- Holds the motor that turns a desktop rehabilitation arm's turret by rope. The motor stands shaft down behind the drum.
- Datum: turret axis and the base's flat top. x runs backwards.
- Motor: axis at x 128, face 30 up; 40 mm square flange, Ø30 pilot, four M3 screws on Ø46. Its capstan, up to Ø18, reaches down to the base.
- Ropes leave the capstan forwards, 9 up, and are wound by hand with the motor in place. Two leads enter the base at x 146.5.
- Drum: radius 115, from 1 to 17 up. Above it, up to the motor's face, the turret sweeps to radius 101.
- Base: M5 threads at x 141.5 and Ø4 dowels at x 129.5, all at y ±28.
- Turret stops: Ø18 rings on radius 109, 17 to 29 up, to be halted 16.5° either side of x with up to 620 N.
- Indoors; 20 a year.

The stand must reach over the drum, stop the turret and leave the capstan open to the fitter's hands. I mill it from one block of 6061 and anodise it.

An 11 mm top carries the motor. Its underside is 19 up, 2 mm over the drum. Its front is at x 102.5, just outside the turret's sweep, because the rings touch at x 104.5. The sides are at y ±22: 109 × sin 16.5° less the ring's 9 mm radius.

A tunnel 28 wide and 19 high runs right through for the ropes and leads, and leaves two legs 8 mm thick. They start at x 124, clear of the drum. At the stop each sees about 310 × 18/261 = 21 MPa from sideways bending.

Feet 6 mm thick spread to y ±34 for the screws. One dowel has a round hole and the other a slot, so their spacing can't bind. The Ø20 bore lets the capstan's hub pass.

CAD program (FreeCAD, mm):

```python
"""Motor stand. The base's flat top lies at z = 27; x and y run from the turret axis."""

import math

import FreeCAD as App
import Part
from FreeCAD import Vector

LEAD_IN = 0.4
DOWEL_RUN, DOWEL_PLAY = 1, 0.02  # where a pilot or a first dowel fixes the place, a dowel stands in a slot that points there, so much longer and wider than it
PEDESTAL_Z, PEDESTAL_TOP = 14, 27
MOTOR_PILOT = 30
MOTOR_PCD = 46
M1_X, M1_Z = 128, 57  # the motor's axis and face; it stands outside the circle that the turret sweeps
STAND_Y, STAND_BACK, STAND_FOOT_Y, STAND_FOOT_T, STAND_STEP = 22, 148.5, 34, 6, (124, 46)
STAND_FRONT = 102.5  # its top reaches over the drum, where the turret's buffers meet it
STAND_SCREW_X, STAND_DOWEL_X, STAND_HOLE_Y = 141.5, 129.5, 28
STAND_TUNNEL_Y, STAND_TUNNEL_Z = 14, STAND_STEP[1]  # the rope is wound on the capstan through it


def polar(r, angle):
    return r * math.cos(math.radians(angle)), r * math.sin(math.radians(angle))


def ring(d, angles, z):
    return [Vector(*polar(d / 2, a), z) for a in angles]


PITCH = {3: 0.5}
CLEAR = {5: 5.5}
UP = Vector(0, 0, 1)
DOWN = Vector(0, 0, -1)
CORNERS = (45, 135, 225, 315)
STAND_SCREWS = [Vector(STAND_SCREW_X, s * STAND_HOLE_Y, PEDESTAL_TOP) for s in (1, -1)]
STAND_PIN = Vector(STAND_DOWEL_X, -STAND_HOLE_Y, PEDESTAL_TOP)
STAND_SLOT = Vector(STAND_DOWEL_X, STAND_HOLE_Y, PEDESTAL_TOP)
STAND_PILOT = Vector(M1_X, 0, M1_Z)
STAND_MOTOR_TAPS = [Vector(M1_X, 0, 0) + p for p in ring(MOTOR_PCD, CORNERS, M1_Z)]


def box(x0, x1, y, z0, z1):
    """A box from -y to y."""
    return Part.makeBox(x1 - x0, 2 * y, z1 - z0, Vector(x0, -y, z0))


def round_corners(shape, r, x_min):
    """Rounds the upright edges that lie beyond x_min."""
    edges = [e for e in shape.Edges if e.BoundBox.ZLength > 1 and e.CenterOfMass.x > x_min]
    return shape.makeFillet(r, edges)


def dowel_slot(p, d, depth):
    """A slot along y for a dowel of diameter d, upwards from p."""
    r = (d + DOWEL_PLAY) / 2
    h = (d + DOWEL_RUN) / 2 - r
    a, b = p + Vector(r, -h, 0), p + Vector(r, h, 0)
    c, e = p + Vector(-r, h, 0), p + Vector(-r, -h, 0)
    wire = Part.Wire([
        Part.LineSegment(a, b).toShape(),
        Part.Arc(b, p + Vector(0, h + r, 0), c).toShape(),
        Part.LineSegment(c, e).toShape(),
        Part.Arc(e, p + Vector(0, -h - r, 0), a).toShape(),
    ])
    return Part.Face(wire).extrude(UP * depth)


front, (step_x, step_z) = STAND_FRONT, STAND_STEP
top = round_corners(box(front, STAND_BACK, STAND_Y, step_z, M1_Z), 1, front - 1)
legs = round_corners(box(step_x, STAND_BACK, STAND_Y, PEDESTAL_TOP, step_z), 1, step_x + 1)
foot = round_corners(box(step_x, STAND_BACK, STAND_FOOT_Y, PEDESTAL_TOP, PEDESTAL_TOP + STAND_FOOT_T), 3, step_x - 1)
tunnel = box(front, STAND_BACK, STAND_TUNNEL_Y, PEDESTAL_TOP, STAND_TUNNEL_Z)
part = top.fuse(legs).fuse(foot).removeSplitter().cut(tunnel)

holes = [Part.makeCylinder(CLEAR[5] / 2, STAND_FOOT_T, p, UP) for p in STAND_SCREWS]
holes.append(Part.makeCylinder(4 / 2, STAND_FOOT_T, STAND_PIN, UP))
holes.append(dowel_slot(STAND_SLOT, 4, STAND_FOOT_T))
holes.append(Part.makeCylinder(MOTOR_PILOT / 2, 3, STAND_PILOT, DOWN))
holes.append(Part.makeCone(MOTOR_PILOT / 2 + LEAD_IN, MOTOR_PILOT / 2 - 0.1, LEAD_IN + 0.1, STAND_PILOT, DOWN))
holes.append(Part.makeCylinder(20 / 2, M1_Z - PEDESTAL_Z, STAND_PILOT, DOWN))
for p in STAND_MOTOR_TAPS:
    holes.append(Part.makeCylinder(3 / 2, 8, p, DOWN))
    holes.append(Part.makeCylinder((3 - PITCH[3]) / 2, 8 + 3 * PITCH[3], p, DOWN))
for hole in holes:
    part = part.cut(hole)

result = part.removeSplitter()
Part.show(result)
```
